Four TO-220 transistors that drive a stepper motor need cooling on their circuit board. Together they give off 1.3 W, and the cooler may run at most 30 K above the still air round it. They stand in a row at 15 mm pitch, with the M3 holes in their tabs 18 mm above the board. The cooler is held from below by two M3 screws 30 mm apart, centred on the row, which reach 6 mm above the board's surface. There is room for 70 mm along the row and 55 mm above the board. The row runs vertically when the box hangs on its wall. We need 150 a year.

With only 1.3 W to shed, a plain plate is enough, so no finned extrusion is needed. A 60 mm length of 40 × 6 mm flat bar has about 5,600 mm² of surface. At 11 W/m²K it rises 1.3 / (0.0056 × 11) = 21 K, inside the 30 allowed. The 60 mm covers the row, whose outer holes are 45 mm apart, and both broad faces stand upright in the rising air.

The bar is 6063-T6, sawn to length, drilled and tapped in a jig, and anodised black to radiate better.

Its 6 mm thickness takes M3 threads in the lower edge, with 1.5 mm of metal on each side. Those two holes are 9 mm deep, so the screws don't bottom, and they end well below the four transistor holes at 18 mm. The transistor holes go right through.

The part in FreeCAD (millimetres):

```python
"""Heat sink."""

import FreeCAD as App
import Part
from FreeCAD import Vector

SINK_L = 60
SINK_H = 40
SINK_BASE = 6
SINK_SCREW_SPAN = 30
DRIVER_PITCH = 15
DRIVER_HOLE_Z = 18
DRIVERS = [(i - 1.5) * DRIVER_PITCH for i in range(4)]
SINK_TAP_L = 9

# stock flat bar
sink = Part.makeBox(SINK_BASE, SINK_L, SINK_H, Vector(0, -SINK_L / 2, 0))

holes = []
for y in (-SINK_SCREW_SPAN / 2, SINK_SCREW_SPAN / 2):  # M3, for the board
    holes.append(Part.makeCylinder(1.5, SINK_TAP_L, Vector(SINK_BASE / 2, y, 0)))
for y in DRIVERS:  # M3, for the transistors
    holes.append(Part.makeCylinder(1.5, SINK_BASE, Vector(0, y, DRIVER_HOLE_Z), Vector(1, 0, 0)))
sink = sink.cut(holes)

result = sink
Part.show(result)
```
